Each leg of a robot's forked upper arm is bolted to a rotating hub, and a separate pin must centre it. The fork is lowered over both hubs, so the pin can only go in afterwards, from outside, by hand.

Take the joint face between hub and leg as zero. The hub has a 14 mm bore, 6 mm deep, whose floor has an M4 thread in its middle, 8 mm deep. The leg has a 14 mm bore from 0 to 8.2 mm, opening into a shallow recess; its outer face is at 9 mm and nothing may stand above that.

Screws elsewhere carry the torque. The pin sees up to 560 N sideways. It must come out again for service, and its end is visible. We need 2,000 a year.

The pin is a plain stud of 13.97 mm, which leaves 0.03 in a 14 mm bore: close enough to centre the leg, loose enough to slide in by hand. It is 14.5 long, so it rests on the bore's floor and ends 0.5 below the leg's outer face.

With 6 mm of engagement in the hub, 560 N gives 560 / (14 x 6) = 6.7 MPa, so strength does not choose the material. I use stainless 303 because the end shows and is not painted, and because it turns easily from bar.

A countersunk M4 screw through the middle holds the pin against the floor and lies flush. A press fit would centre better, but could not go in by hand. Both ends have 0.5 mm chamfers to find the bores.

For service the pin has a thread to pull it by. With a plain 4.5 mm hole there would be nothing to grip once its screw is gone, for only 0.3 mm of it stands out of the leg's bore, all of that chamfer. So the hole is 5 mm and tapped M6, 10 mm deep from the outer end. The M4 screw passes through, its head seated on the countersink outside the thread, and an M6 screw turned into the thread draws the pin.

The model, in CadQuery:

```python
"""Hub pin. Slides in by hand until it meets the floor of the hub's bore, and an M4 screw holds it there.
With that screw out, an M6 screw in the pin's own thread draws it.

z = 0 is the middle of the fork, and z runs outward; the joint face between hub and leg is at z = 57.
"""

import cadquery as cq

PLAY = 0.02
LEAD_IN = 0.5
PLATE = 8
FRAME_IN = 44
FRAME_OUT = FRAME_IN + PLATE
LEG_OUT = 66
HUB_PIN = 14
PIN_FOOT, PIN_TOP = FRAME_OUT - 1, LEG_OUT - 0.5
PULL_THREAD, PULL_DRILL = (6, 10), 5  # M6, 10 deep from the outer end; its drill goes right through

pin = (
    cq.Workplane("XY", origin=(0, 0, PIN_FOOT))
    .circle((HUB_PIN - 1.5 * PLAY) / 2)
    .extrude(PIN_TOP - PIN_FOOT)
    .faces("|Z")
    .edges()
    .chamfer(LEAD_IN)
)
thread, thread_depth = PULL_THREAD
pin = pin.faces(">Z").workplane().cskHole(thread, 2.24 * 4, 90, depth=thread_depth)
pin = pin.faces(">Z").workplane().hole(PULL_DRILL)  # the M4 screw passes through it

result = pin
```
